- Top of a filter housing: leads IPA into a bowl round a cartridge, and from the cartridge's core to the outlet.
- Datum: x along the pipes, z up the cartridge's axis; zero where they cross.
- Pipes: 19.05 × 1.6 mm on z = 0, with ends at x = -40 (inlet) and +40 (outlet).
- Bowl: its flat rim, 84.9 mm inside and 104 outside, is drawn up to z = -35 and must seal there.
- Ring nut: M110 × 2, reaching up to z = -21.
- Cartridge: 68 mm in diameter below z = -41, with a standard 222 plug for a 44.5 mm bore, reaching 16 mm above z = -35.
- Vent valve: G1/8, 7 mm stud, sealed by an O-ring under its shoulder, pointing up.
- 7 bar, up to 30 L/min; nothing may contaminate the IPA.
- Two per cabinet, 80 a year.

The bowl, its nut and the cartridge share one axis, so I turn the head from 316L bar, mill the stubs and side ways and electropolish it. At 80 a year a casting would still need all these faces machined.

The socket is 44.5 mm wide and 17 mm deep, with a lead-in for the plug's O-rings. A 20 mm hole above it takes the filtered liquid to the outlet. The inlet drops through a 14 mm hole at x = -32, which leaves 1.75 mm of wall at the socket's mouth and opens inside the bowl. The G1/8 vent sits straight above this hole, where air collects.

A face groove, 89 to 97 mm in diameter and 2.3 mm deep, squeezes a 3 mm O-ring on the bowl's rim. At 7 bar, liquid out to 97 mm pulls with 5.2 kN, spread over about 12 mm of engaged M110 thread. Sockets for the pipes won't do: a weld at the mouth of a 12 mm deep socket leaves a 0.05 mm gap round the pipe, open to the IPA, which can't be flushed clean and can shed dirt after the filter. So the head has 19.05 mm stubs with a 15.75 mm bore, milled in one piece with it from 165 mm bar, for butt welds right through the wall. They end at x = -80 and +80, where the valves begin, which gives the welding head 25 mm beside the flange. That takes the place of the 40 mm pipes between head and valves, so I ask their designer to leave them out and have the stubs welded straight to the valves.

The part in OpenSCAD (millimetres):

```openscad
// Filter head. Liquid enters at -x, falls round the cartridge, and leaves from its core at +x. The socket takes a 222 plug.

$fn = 180;

G18 = 9.73;
DRILL_POINT = 140;
PIPE = 19.05;
BORE = 15.75;
FILTER = 80;  // from the axis to the end of each stub
FILTER_D = 110;
FILTER_HEAD = [-35, 22];
SOCKET_222 = 44.5;
FILTER_WAY = 32;
BOWL_GROOVE = [89, 97, 2.3];  // inner diameter, outer diameter, depth

low = FILTER_HEAD[0];
high = FILTER_HEAD[1];
inner = BOWL_GROOVE[0];
outer = BOWL_GROOVE[1];
deep = BOWL_GROOVE[2];
r = FILTER_D / 2;
socket = SOCKET_222 / 2;
flange_chamfer = 1.3;
top_chamfer = 2;
eps = 0.01;

// A drilled hole up from the origin; its point lies beyond the depth.
module blind_hole(d, depth) {
    rotate_extrude()
        polygon([
            [0, 0],
            [d / 2, 0],
            [d / 2, depth],
            [0, depth + d / 2 / tan(DRILL_POINT / 2)]
        ]);
}

module body() {
    rotate_extrude()
        polygon([
            [0, low + 17],
            [socket, low + 17],
            [socket, low + 2.5],
            [socket + 1, low],
            // bowl groove
            [inner / 2, low],
            [inner / 2, low + deep],
            [outer / 2, low + deep],
            [outer / 2, low],
            // flange
            [r - flange_chamfer, low],
            [r, low + flange_chamfer],
            [r, low + 16 - flange_chamfer],
            [r - flange_chamfer, low + 16],
            [r - 3, low + 16],
            // top
            [r - 3, high - top_chamfer],
            [r - 3 - top_chamfer, high],
            [0, high]
        ]);
}

difference() {
    union() {
        body();

        // stubs, butt-welded to the valves
        rotate([0, 90, 0])
            cylinder(d = PIPE, h = 2 * FILTER, center = true);
    }

    // core
    translate([0, 0, low])
        blind_hole(20, 9 - low);

    // way down to the bowl, and the G1/8 port above it
    translate([-FILTER_WAY, 0, low - eps])
        cylinder(d = 14, h = -low + eps);
    translate([-FILTER_WAY, 0, 0])
        cylinder(d = G18, h = high + eps);

    // inlet and outlet: side, distance of the bore's end from the axis
    for (way = [[-1, FILTER_WAY - 8], [1, 0]])
        translate([way[0] * (FILTER + eps), 0, 0])
            rotate([0, -way[0] * 90, 0])
                blind_hole(BORE, FILTER + eps - way[1]);
}
```
